- Needed: 240 a year, two to a robot; one shape should serve left and right.
- Holds a small gearmotor down in its open cradle in a combat robot.
- Datum: floor z 0, wheel axle y 0 (rearward plus), robot's middle x 0; mm.
- Motor: 12 wide, y −6 to 6, flat top at z 17; its gearbox runs from x 28.3 to 37.3.
- The hull's front wall, at y −28, and its side wall, outer face x 38.7, also end at z 17. Behind y 6.1 the side wall and a screw boss stand higher.
- A 5 mm boss for an M2 screw ends at z 17, at x 31.2, y −9.7.
- A moving part passes overhead at z 19.4, inward of x 25.
- At stall the motor's 0.084 N m tries to roll it out: about 7 N up at one edge.

Motor, walls and boss all end at the same height, so a flat strip does the job. One screw pulls it onto all of them.

The strip is 15 mm wide and 33.5 mm long, from the front wall to just short of the higher part of the hull. It is 1.6 mm thick, which leaves 0.8 mm under the moving part. With 7 N at the strip's end over the motor, 15.2 mm from the screw, the section through the screw hole sees 7 × 15.2 / (12.7 × 1.6² / 6), about 20 MPa. PETG stands roughly twice that, and the cradle's sides take part of the roll.

The hole lies on the strip's centre line, so the same print fits both sides. It is printed flat on its underside. The top edges are chamfered by 0.8 mm and the front corners rounded.

CAD program (FreeCAD, mm):

```python
"""Motor retainer. Here x 0 is the strip's own middle, which sits at x 31.2 or -31.2 in the robot; y and z are the robot's."""

import FreeCAD as App
import Part
from FreeCAD import Vector

WALL = 1.4
M2_CLEAR = 2.3
MOTOR_H = 10
TYRE_D = 24
AXLE_Z = TYRE_D / 2
CLAW_NOSE_Y = -28
CLAW_NOSE_H = AXLE_Z + MOTOR_H / 2  # the retainers lie on walls and motors alike
CLAW_COVER_FRONT = 5.5
RETAINER_W = 15
RETAINER_T = 1.6
RETAINER_SCREW_Y = -9.7

retainer = Part.makeBox(
    RETAINER_W,
    CLAW_COVER_FRONT - CLAW_NOSE_Y,
    RETAINER_T,
    Vector(-RETAINER_W / 2, CLAW_NOSE_Y, CLAW_NOSE_H),
)

nose_corners = [
    e for e in retainer.Edges
    if e.BoundBox.ZLength > RETAINER_T / 2 and e.CenterOfMass.y < CLAW_NOSE_Y + 0.01
]
retainer = retainer.makeFillet(WALL, nose_corners)

top_edges = [e for e in retainer.Edges if e.CenterOfMass.z > CLAW_NOSE_H + RETAINER_T - 0.01]
retainer = retainer.makeChamfer(RETAINER_T / 2, top_edges)

hole = Part.makeCylinder(M2_CLEAR / 2, RETAINER_T, Vector(0, RETAINER_SCREW_Y, CLAW_NOSE_H))
retainer = retainer.cut(hole)

result = retainer
Part.show(result)
```
